A toy robot's head has two upright plates, each 20 mm thick and made of two identical halves that meet at mid-thickness, one turned over about the long centreline; design that half. From the plate's centre, six through-holes lie at 0 and ±40 mm along and ±20 mm across, and each must either hold a hollow plastic dowel (15 mm round, 16 mm over two opposite crests) by hand force or let a 15.2 mm axle turn. The end faces lie 60 mm from the centre and carry pegs 15.6 mm across and 18 mm long, at ±20 mm across, for push-on eyes; the sides may reach 40 mm from the centreline, a bar lies against the outer face, and the arm and cam turn against the inner one. The arm's pivot dowel loads each plate with about 2 N, children drop the toy indoors, and 200,000 halves are needed a year.

One hole has to serve two fits, so I make it plain and 15.6 mm at the seam: the dowel's crests are squeezed by 0.4 mm and the axle has 0.4 mm of play. It opens by 0.6° toward the outer face, for draft, and ends in a 2 mm round that leads the dowel in.

The half is an injection-moulded ABS shell with a 1.8 mm wall, and tubes from 1.6 mm thick line the holes. ABS welds well to itself, so the two halves are joined by ultrasound.

Because a half must fit its own copy, everything at the seam comes in opposites. Two 2.0 mm pins stand 33 mm to one side of the centreline, and two 2.2 mm sockets 33 mm to the other. The energy director, 0.6 mm wide and 0.4 mm high, runs round one side only and meets the copy's flat side. The pegs are split lengthwise and are straight for 2.6 mm at the root, where a socket grips, with 1° of draft beyond.

The part in build123d (millimetres):

```python
"""Panel half."""

from math import radians, tan
from build123d import *

PITCH = 40
CUBE = 20
BORE_D = 15.6  # the plain hole: it grips a dowel, and an axle runs in it
PEG_D = 15.6
PEG_L = 18
PEG_EDGE = 2.5
GRIP_LAND = 2.6  # length of a peg's straight root, where a socket grips
BREAK = 0.3  # a broken edge
WALL = 1.8
THIN_WALL = 1.6  # tubes
DRAFT = 0.7
SLANT = tan(radians(DRAFT))
FIT_DRAFT = 0.6  # on the holes
FIT_SLANT = tan(radians(FIT_DRAFT))
PEG_DRAFT = 1
ROOT_R = 0.5  # at the foot of a boss
FIT_PLAY = 0.1  # all round a piece that another only locates
DIRECTOR_W, DIRECTOR_H = 0.6, 0.4  # energy director: drawn as moulded, it melts away in the weld
HALF = CUBE / 2
SHELL_EDGE = 2.5
SHELL_CORNER = 3
MOUTH_R = 2
PEG_ROOT_R = 0.8
PANEL_L, PANEL_W = 120, 79
PIN_D, PIN_L = 2.2, 2.5  # locating pins
PIN_POST_D, PIN_BOSS_D = 2.6, 4.2
PIN_FIN_L, PIN_FIN_T = 6, 1.2  # crossed fins that brace a post
PIN_INSET = 6.5
PANEL_HOLES = [(i * PITCH, j * PITCH / 2) for i in (-1, 0, 1) for j in (-1, 1)]


def profile(points, plane=Plane.XZ):
    """A closed outline through the points (u, v); a third number rounds that corner."""
    with BuildSketch() as sketch:
        with BuildLine():
            Polyline(*[p[:2] for p in points], close=True)
        make_face()
        for u, v, *radius in points:
            if radius:
                fillet(sketch.vertices().sort_by_distance((u, v, 0))[0], radius[0])
    return plane * sketch.sketch


def turned(points):
    """The profile (radius, height) revolved about Z."""
    with BuildPart() as body:
        revolve(profile(points), Axis.Z)
    return body.part


def tube(d, bottom, top, root=ROOT_R):
    """A boss that hangs from a ceiling at top, with a round at its foot; d is its diameter at the free end."""
    r = d / 2 + (top - bottom) * SLANT
    foot = [(r, top, root), (r + 2 * root, top), (r + 2 * root, top + BREAK), (0, top + BREAK)] if root else [(r, top), (0, top)]
    return turned([(0, bottom), (d / 2, bottom), *foot])


def peg_radius(along):
    """A peg is straight at its root and has draft beyond."""
    return PEG_D / 2 - max(along - GRIP_LAND, 0) * tan(radians(PEG_DRAFT))


def plain_bore(d, depth, mouth):
    """Cutter for a plain hole from z = 0 up, with draft and a rounded mouth."""
    r = d / 2 + depth * FIT_SLANT
    return turned([(0, 0), (d / 2, 0), (r, depth, mouth), (r + 1.1 * mouth, depth), (r + 1.1 * mouth, depth + 1), (0, depth + 1)])


def director(path):
    """An energy director that hangs under the seam z = 0 along that path."""
    across_path = Plane(path @ 0, x_dir=(path % 0).cross(Vector(0, 0, 1)), z_dir=-(path % 0))
    with BuildPart() as ridge:
        sweep(profile([(-DIRECTOR_W / 2, 0), (0, -DIRECTOR_H), (DIRECTOR_W / 2, 0)], across_path), path)
    return ridge.part


def ring_director(r, arc=360):
    """The same round the Z axis, from the X axis on."""
    with BuildPart() as ridge:
        revolve(profile([(r - DIRECTOR_W / 2, 0), (r, -DIRECTOR_H), (r + DIRECTOR_W / 2, 0)]), Axis.Z, arc)
    return ridge.part


def drafted(outline, height, edge):
    """The outline raised with draft, its top edge rounded."""
    with BuildPart() as body:
        extrude(outline, height, dir=(0, 0, 1), taper=DRAFT)
        fillet(body.edges().group_by(Axis.Z)[-1], edge)
    return body.part


def locating_pins(places, ceiling, depth):
    """A pin on one side of the X axis and its socket on the other, so that a half fits its own copy."""
    pin, hole = PIN_D / 2 - FIT_PLAY, PIN_D / 2
    with BuildPart() as fins:
        with BuildSketch():
            Rectangle(PIN_FIN_L, PIN_FIN_T)
            Rectangle(PIN_FIN_T, PIN_FIN_L)
        extrude(amount=ceiling + BREAK, taper=-DRAFT)
    with BuildPart() as bosses:
        for x, y in places:
            with Locations((x, y)):
                add([tube(PIN_POST_D, 0, ceiling, root=0), fins.part])
                add(turned([(0, -PIN_L), (pin - BREAK, -PIN_L), (pin, BREAK - PIN_L), (pin, 0), (0, 0)]))
            with Locations((x, -y)):
                add(tube(PIN_BOSS_D, 0, ceiling))
                add(turned([(0, 0), (hole, 0), (hole, PIN_L), (hole - depth * SLANT, depth), (0, depth)]), mode=Mode.SUBTRACT)
    return bosses.part


def half_peg(root, inset):
    """The upper half of an end peg along X, or with an inset its hollow."""
    r, tip = PEG_D / 2 - inset, root + PEG_L - inset
    start, face = root - SHELL_EDGE - inset, root - HALF * SLANT
    foot = [(start, r)] if inset else [(start, r + PEG_ROOT_R + FIT_PLAY), (face, r + PEG_ROOT_R + FIT_PLAY), (face, r, PEG_ROOT_R)]
    outline = [(start, 0), *foot, (root + GRIP_LAND, r), (tip - r * 2 * SLANT, peg_radius(PEG_L) - inset, PEG_EDGE - inset), (tip, 0)]
    with BuildPart() as peg:
        revolve(profile(outline, Plane.XY), Axis.X, 180)
    return peg.part


def seam_line(outline, length, pegs, inset):
    """The middle of the wall round the +Y side of the panel."""
    root, r = length / 2 - inset, PEG_D / 2 - inset
    tip, end = root + PEG_L - BREAK / 2, peg_radius(PEG_L) - inset
    peg = profile([(root - 1, -r), (root + GRIP_LAND, -r), (tip, -end, PEG_EDGE - inset), (tip, end, PEG_EDGE - inset), (root + GRIP_LAND, r), (root - 1, r)], Plane.XY)
    with BuildSketch() as seam:
        add(outline(inset))
        if pegs:
            with Locations(*[Location((0, y, 0), (0, 0, turn)) for y in pegs for turn in (0, 180)]):
                add(peg)
            fillet([v for v in seam.vertices() if abs(abs(v.X) - root) < 1e-4 and min(abs(abs(v.Y - y) - r) for y in pegs) < 1e-4], DIRECTOR_W)
        split(bisect_by=Plane.ZX)
    return Wire([edge for edge in seam.edges() if edge.center().Y > 1e-4])


def shell_half(outline, edge, length, holes, pegs, pins, bore=BORE_D, wall=WALL):
    """Half of a panel, its seam on z = 0. pegs: their y at both ends. The directors stand on the +Y side and meet the flat -Y side of its copy."""
    ceiling, tube_wall = HALF - wall, min(wall, THIN_WALL)
    with BuildPart() as half:
        add(drafted(outline(0), HALF, edge))
        ends = [Location((0, y, 0), (0, 0, turn)) for y in pegs for turn in (0, 180)]
        for end in ends:
            add(end * half_peg(length / 2, 0))
        add(drafted(outline(wall), ceiling, edge - wall), mode=Mode.SUBTRACT)
        for end in ends:
            add(end * half_peg(length / 2, wall), mode=Mode.SUBTRACT)
        with Locations(*holes):
            add(tube(bore + 2 * tube_wall, 0, ceiling))
            add(plain_bore(bore, HALF, MOUTH_R), mode=Mode.SUBTRACT)
        add(locating_pins(pins, ceiling, ceiling - BREAK))
        add(director(seam_line(outline, length, pegs, wall / 2)))
        for x, y in holes:
            if y >= 0:
                add(Pos(x, y) * ring_director((bore + tube_wall) / 2, 360 if y else 180))
    return half.part


def rounded_plate(length, width):
    def outline(inset):
        with BuildSketch() as sketch:
            RectangleRounded(length - 2 * inset, width - 2 * inset, SHELL_CORNER - inset)
        return sketch.sketch

    return outline


pins = [(s * PITCH, PANEL_W / 2 - PIN_INSET) for s in (-0.5, 0.5)]

result = shell_half(rounded_plate(PANEL_L, PANEL_W), SHELL_EDGE, PANEL_L, PANEL_HOLES, (-PITCH / 2, PITCH / 2), pins)
```
